- Front bearing housing of a telescopic robot arm: a 32 mm round tube slides out of a square beam through it.
- Datum: the beam's front end, x forward. The beam is 50 × 50 mm outside with a 5 mm wall.
- It takes a plain bush, 36 mm outside and 30 long, and in front of that a wiper ring, 40 mm outside and 4 wide.
- At full stroke of the arm that lifts, the pad that carries the tube's rear end is centred at x −102.
- That pad is part of a longer guide. The stroke must end when the guide's front face reaches x −30. The drive can push 1.8 kN against that stop.
- Load: about 2.8 kN across the bush with the arm level, right out and loaded.
- Rain and grit on the tube.
- 120 a year.

The load on the bush depends on how far it stands from the rear bearing at full stroke. Inside the beam it would be at about x −15, only 87 mm away. I therefore put it in a snout ahead of the beam, with its middle at x 31, which makes the distance 133 mm. The pressure is then 2,800 / (32 × 30) = 2.9 MPa.

The part is milled from 6061-T6 in one piece. A 39.7 mm square plug reaches 30 mm into the beam, and its rear face is the stop. A 6 mm flange butts against the beam's end. The snout is 44 mm across and ends 50 mm ahead of the beam. That leaves 4 mm of wall round the bush and 2 mm round the wiper.

Bush and wiper seats are bored from the front in one setting, so they share an axis. Behind them the bore is 33 mm and doesn't touch the tube. Eight M3 threads in the plug's sides take screws through the beam wall.

The bush's seat must change. It is drawn at 35.98 mm, the middle of N7, but a plain bush is made oversize for an H7 seat, 36.000 to 36.025 mm. N7 is 0.033 mm tighter; that narrows the bush's bore by about as much, and the tube can bind. The seat must be bored to 36 H7, with RING_FIT at 0.

The part in build123d (millimetres):

```python
"""Nose guide."""

import math
from build123d import *

PITCH = {2: 0.4, 2.5: 0.45, 3: 0.5, 4: 0.7, 5: 0.8, 6: 1, 8: 1.25, 12: 1.5, 16: 1.5, 20: 1.5}  # from 12: gland threads, EN 60423
LEAD_IN = 0.5  # chamfer on bores and shaft ends
RAW = 0.3
RING_FIT = 0.02  # off the bush's seat, which makes it N7; a plain bush needs H7, so this must become 0


def grid(us, vs):
    return [(u, v) for u in us for v in vs]


def both(size, middle=0):
    return (middle - size, middle + size)


def about(centres, spots):
    return [(a + u, b + v) for a, b in centres for u, v in spots]


BEAM, BEAM_WALL, BEAM_X = 50, 5, (-20, 515)
TUBE_D = 32
GUIDE, NOSE_L, NOSE_T = BEAM - 2 * BEAM_WALL - RAW, 30, 6
NOSE_BUSH = (36, 30)
WIPER_W = 4
SNOUT_D, SNOUT_L = 44, 50
NOSE_SCREWS = grid((495, 507), both(16))
TOP = (0, 0, 1)
FRONT = (1, 0, 0)
LEFT = (0, 1, 0)
RIGHT = (0, -1, 0)
CUT = Mode.SUBTRACT


def at(face, level, spot=(0, 0)):
    """A place on the face that looks that way, z pointing out; spot: the other two coordinates."""
    origin = list(spot)
    origin.insert([abs(c) for c in face].index(1), level)
    return Location(Plane(tuple(origin), x_dir=LEFT if face[0] else FRONT, z_dir=face))


def on(face, level, spots=((0, 0),)):
    return [at(face, level, spot) for spot in spots]


def outline(corners):
    """A sketch through corners (u, v) or (u, v, radius)."""
    points, turns = [Vector(*c[:2]) for c in corners], []
    for k, (point, corner) in enumerate(zip(points, corners)):
        a, b = (points[k - 1] - point).normalized(), (points[(k + 1) % len(points)] - point).normalized()
        radius, half = corner[2] if len(corner) > 2 else 0, math.radians(a.get_angle(b)) / 2
        leg = radius / math.tan(half)
        crown = point + (a + b).normalized() * (radius / math.sin(half) - radius) if radius else None
        turns.append((point + a * leg, crown, point + b * leg))
    edges = []
    for k, (start, crown, end) in enumerate(turns):
        if (start - turns[k - 1][2]).length > 1e-6:
            edges.append(Edge.make_line(turns[k - 1][2], start))
        if crown is not None:
            edges.append(Edge.make_three_point_arc(start, crown, end))
    return Face(Wire(edges))


def oblong(us, vs, radius=0):
    return [(us[0], vs[0], radius), (us[1], vs[0], radius), (us[1], vs[1], radius), (us[0], vs[1], radius)]


def prism(axis, span, corners, mode=Mode.ADD):
    """Extrudes an outline along "x", "y" or "z" over span."""
    low, high = sorted(span)
    plane, way = {"x": (Plane.YZ.offset(low), FRONT), "y": (Plane.XZ.offset(-low), LEFT), "z": (Plane.XY.offset(low), TOP)}[axis]
    extrude(plane * outline(corners), high - low, dir=way, mode=mode)


def spun(places, corners, mode=Mode.ADD):
    """Revolves an outline (radius, height) about each place's z."""
    with BuildPart() as tool:
        revolve(Plane.XZ * outline(corners), Axis.Z)
    with Locations(*places):
        add(tool.part, mode=mode)


def boss(places, d, height):
    spun(places, oblong((0, d / 2), (0, height)))


def drill(places, d, depth):
    spun(places, oblong((0, d / 2), (-depth, 0)), CUT)


def seat(places, d, depth):
    """A bore that fits something, with its lead-in."""
    spun(places, [(0, 0), (d / 2 + LEAD_IN, 0), (d / 2, -LEAD_IN), (d / 2, -depth), (0, -depth)], CUT)


def tap(places, m, depth):
    """A blind thread, with its core hole two pitches deeper."""
    core, floor = (m - PITCH[m]) / 2, -depth - 2 * PITCH[m]
    spun(places, [(0, 0), (m / 2, 0), (m / 2, -depth), (core, -depth), (core, floor), (0, floor - core * math.tan(math.radians(20)))], CUT)


def sides(y, spots):
    return on(LEFT, y, spots) + on(RIGHT, -y, spots)


with BuildPart() as part:
    prism("x", (0, NOSE_T), oblong(both(BEAM / 2), both(BEAM / 2), 2))
    prism("x", (-NOSE_L, 0), oblong(both(GUIDE / 2), both(GUIDE / 2), 1.5))
    boss(on(FRONT, 0), SNOUT_D, SNOUT_L)
    drill(on(FRONT, SNOUT_L), TUBE_D + 1, NOSE_L + SNOUT_L)
    seat(on(FRONT, SNOUT_L), TUBE_D + 8, WIPER_W)
    seat(on(FRONT, SNOUT_L - WIPER_W), NOSE_BUSH[0] - RING_FIT, NOSE_BUSH[1])
    tap(sides(GUIDE / 2, about([(-BEAM_X[1], 0)], NOSE_SCREWS)), 3, 6.5)

result = part.part
```
